One driven wheel of a cleaning robot hangs on this arm. Datum: the pivot axis at the motor's face; x rearward, y up, z outward. The motor, 24.4 across, lies inboard on that axis, with M3 threads at y ±8.5. Chassis bearings of 28.4 at z −27 and 28.9 at z −1.9 carry the pivot. Gear pins of 2 mm stand at x 14 and 32; the axle, x 56, runs in a bush 11 across, z −9 to −1. Gears fill z 2.1 to 10.4, the axle's being 39.5 across; a lid closes at z 10.5. The arm swings down 28°. A chassis slot, x −5 to 18, y 21 to 23, ends the swing both ways; a switch at (19,28) is pressed when down. A spring pulls rearward with 8 N at y 31, z 6.4. Wheel load: 16 N. 100,000 a year; hair and dust everywhere.

The arm is gear case, motor mount and pivot in one, because the gears need all these axes true to each other. Acetal suits it: it slides as a journal and grips pressed pins.

A sleeve, 28.6 across at its root and 30 long, surrounds the motor and turns in the chassis bearings with about 0.35 mm of play. The case has a 2 mm floor and 1.7 mm walls and follows the gears, 14.5 in radius at the motor and 23 at the axle. It is closed all round to keep hair out. Low collars round the pins carry the gears, and a 15 mm boss holds the bush.

A lug 10 wide and 2.6 thick stands up through the chassis slot, presses the switch and carries the spring's post. On the upper stop, the wheel's 16 N × 56 mm less the spring's 8 N × 31 mm leaves 648 N mm, which needs 29 N at y 22. Stop and spring both bend the lug at its root, y 14.5, with 29 × 7.5 + 8 × 16.5 = 350 N mm, or 8 MPa.

CAD program (build123d, mm):

```python
"""Left arm."""

import math
from functools import cache
from build123d import *

DRAFT, FIT_DRAFT = 0.6, 0.53
CLEAR = 3.2
SMALL_PILOT = 1.7
SMALL_BOSS = 4.4
LEAD_IN = 0.3
ROOT_R = 1
PLATE_T, LID_Z, LID_T = 2, 10.5, 1.5
STAGES = [(0.5, 12, 44), (0.6, 12, 48), (0.8, 12, 48)]  # module, pinion, wheel
COLLAR_Z = 2.4  # a gear on a pin runs on a collar of its case, so that the face with its gate's scar stands free
GEAR_PIN = 2
SHAFT_D = 8
BUSH_D = 11
FIRST_X = STAGES[0][0] * sum(STAGES[0][1:]) / 2
SECOND_X = FIRST_X + STAGES[1][0] * sum(STAGES[1][1:]) / 2
ARM = SECOND_X + STAGES[2][0] * sum(STAGES[2][1:]) / 2
MOTOR_SCREW_Y = 8.5
ARM_SCREWS = [(-11.2, 0), (20, 14.4), (20, -14.4), (ARM + 25, 0)]
SLEEVE_D = 28.6
LUG_R = 31
LUG_HALF = 5
CUT = Mode.SUBTRACT
SIDES = (1, -1)


def shape(*corners):
    """A sketch through corners (x, y) or (x, y, radius)."""
    points, edges, ends = [Vector(*c[:2]) for c in corners], [], []
    for k, corner in enumerate(corners):
        here = points[k]
        if len(corner) < 3 or not corner[2]:
            ends.append((here, None, here))
            continue
        back, on = (points[k - 1] - here).normalized(), (points[(k + 1) % len(points)] - here).normalized()
        half = math.acos(back.dot(on)) / 2
        run = corner[2] / math.tan(half)
        ends.append((here + back * run, here + (back + on).normalized() * (corner[2] / math.sin(half) - corner[2]), here + on * run))
    for (start, middle, end), following in zip(ends, ends[1:] + ends[:1]):
        if middle is not None:
            edges.append(Edge.make_three_point_arc(start, middle, end))
        if (following[0] - end).length > 1e-6:
            edges.append(Edge.make_line(end, following[0]))
    face = Face(Wire(edges))
    return face if face.normal_at().Z > 0 else -face


def rect(x0, x1, y0, y1, r=0.0):
    return shape((x0, y0, r), (x1, y0, r), (x1, y1, r), (x0, y1, r))


def around(x, y, w, h, r=0.0):
    return rect(x - w / 2, x + w / 2, y - h / 2, y + h / 2, r)


def disc(x, y, d):
    return Face(Wire.make_circle(d / 2, Plane((x, y, 0))))


def merged(*faces):
    return faces[0].fuse(*faces[1:]).faces()[0]


def smoothed(face, radius=ROOT_R + 0.5):
    """The sketch of a room with its corners rounded."""
    new = Face(face.outer_wire().offset_2d(-radius).offset_2d(radius))
    return new if new.normal_at().Z > 0 else -new


def prism(face, start, end, draft=DRAFT, axis="Z"):
    """The sketch drawn from start to end, narrowing by draft. Along X it is drawn in (y, z), along Y in (x, z)."""
    way, (plane, sign) = math.copysign(1, end - start), {"Z": (Plane.XY, 1), "X": (Plane.YZ, 1), "Y": (Plane.XZ, -1)}[axis]
    solid = Solid.extrude(face.moved(Location((0, 0, sign * start))), (0, 0, sign * (end - start)))
    if draft:
        walls = [f for f in solid.faces() if abs(f.normal_at().Z) < 0.5]
        solid = solid.draft(walls, Plane((0, 0, sign * start), z_dir=(0, 0, sign * way)), draft)
    return solid if axis == "Z" else solid.transform_shape(plane.reverse_transform)


def post(x, y, d, start, end, draft=DRAFT, axis="Z"):
    return prism(disc(x, y, d), start, end, draft, axis)


def rod(x, y, d, start, end, axis="Z"):
    return prism(disc(x, y, d), start, end, 0, axis)


def pilot(x, y, d, start, end, axis="Z"):
    """A screw's hole: straight for four diameters from its mouth, drafted beyond."""
    if abs(end - start) <= 3.9 * d:
        return rod(x, y, d, start, end, axis)
    turn = start + math.copysign(3.8 * d, end - start)
    return rod(x, y, d, start, turn, axis).fuse(post(x, y, d, turn, end, FIT_DRAFT, axis)).solid()


def lead_in(x, y, d, mouth, way, size=LEAD_IN):
    """The chamfer at the mouth of an upright bore that runs on that way from it."""
    return post(x, y, d + 2 * size + 0.1, mouth - way * 0.05, mouth + way * (size + 0.15), 45)


def inside_corners(part, edges):
    """Those of the edges in which two faces of the part meet in a sharp inside corner."""
    edges, sides = set(edges), {}
    for face in part.faces():
        for edge in face.edges().filter_by(lambda e: e in edges):
            sides.setdefault(edge, []).append(face.normal_at(edge @ 0.5))
    return [edge for edge, normals in sides.items() if normals[0].cross(normals[-1]).dot(edge % 0.5) < -0.3]


def blend(builder, features, radius=ROOT_R, mode=Mode.ADD):
    """Adds or cuts the features, and rounds the inside corners that they make."""
    add(features, mode=mode)
    fillet(inside_corners(builder.part, builder.edges(Select.LAST)), radius)


def footed(face, floor, top, draft=DRAFT, radius=ROOT_R):
    """The sketch drawn up from a floor, with its root rounded; a sole under it sinks into that floor."""
    sole = prism(Face(face.outer_wire().offset_2d(radius + 0.1)), floor, floor - math.copysign(1.6, top - floor), 0)
    feature = prism(face, floor, top, draft).fuse(sole).solid()
    return feature.fillet(radius, inside_corners(feature, feature.edges()))


def arm_outline(inset=0.0):
    """The hull of the motor's end and the axle's."""
    small, large = 14.5 - inset, 23 - inset
    lean = math.asin((large - small) / ARM)
    near, far = Vector(-small * math.sin(lean), small * math.cos(lean)), Vector(ARM - large * math.sin(lean), large * math.cos(lean))
    near_low, far_low = Vector(near.X, -near.Y), Vector(far.X, -far.Y)
    return Face(Wire([Edge.make_three_point_arc(near, (-small, 0), near_low), Edge.make_line(near_low, far_low), Edge.make_three_point_arc(far_low, (ARM + large, 0), far), Edge.make_line(far, near)]))


def arm_face():
    return merged(arm_outline(), around(ARM_SCREWS[3][0] - 2, 0, 9, 5, 2))


def pin_seats(places, lid=False):
    """Bosses and blind holes that keep the gear pins: tight in the case, a slip fit in the lid."""
    face, way, d = (LID_Z + LID_T, 1, GEAR_PIN + 0.05) if lid else (0, -1, GEAR_PIN - 0.02)
    holes = [rod(x, 0, d, face + way * 0.04, face - way * 2.5) for x in places]
    if lid:  # it comes down blind on the pins' chamfers
        holes = [hole.fuse(lead_in(x, 0, d, LID_Z, way)) for x, hole in zip(places, holes)]
    return [rod(x, 0, 3.5, face - way if lid else COLLAR_Z, face + way * 0.95) for x in places], holes


def motor_holes(screw, boss=6.6):
    return [rod(0, 0, boss, -1, 3), *[rod(0, s * MOTOR_SCREW_Y, screw, -1, 3) for s in SIDES]]


@cache
def make_left_arm():
    seats, pin_holes = pin_seats((FIRST_X, SECOND_X))
    lug = shape((-LUG_HALF, 12), (LUG_HALF, 12), (LUG_HALF, LUG_R + 3.5, 2.5), (-LUG_HALF, LUG_R + 3.5, 2.5))
    room = smoothed(arm_outline(1.7).cut(*[disc(*at, SMALL_BOSS) for at in ARM_SCREWS[:3]]).faces()[0])
    with BuildPart() as arm:
        add(prism(arm_face(), LID_Z, 0))
        # Spring lug, which also ends the swing and works the drop switch
        blend(arm, [prism(lug, 0, 2.6, 0), post(0, LUG_R, 3.6, 2.6, 9.6)])
        blend(arm, prism(room, LID_Z, PLATE_T), mode=CUT)
        # The sleeve holds the motor and is the pivot's journal; the boss holds the axle's bush
        add(footed(disc(0, 0, SLEEVE_D), 0, -30) & prism(arm_outline(), LID_Z, -31).fuse(prism(lug, 1, -2, 0)))
        blend(arm, post(ARM, 0, 15, 0, -9))
        blend(arm, post(0, 0, 24.6, 0, -31, -DRAFT), 0.8, CUT)
        add(seats)
        add([post(ARM, 0, BUSH_D + 0.06, -9, -1, FIT_DRAFT), rod(ARM, 0, SHAFT_D + 0.4, -2, 3)], mode=CUT)
        add([lead_in(0, 0, 25.2, -30, 1), lead_in(ARM, 0, BUSH_D + 0.06, -9, 1, 0.5)], mode=CUT)
        add(motor_holes(CLEAR) + pin_holes + [pilot(x, y, SMALL_PILOT, LID_Z, 5) for x, y in ARM_SCREWS], mode=CUT)
    return arm.part


result = make_left_arm()
```
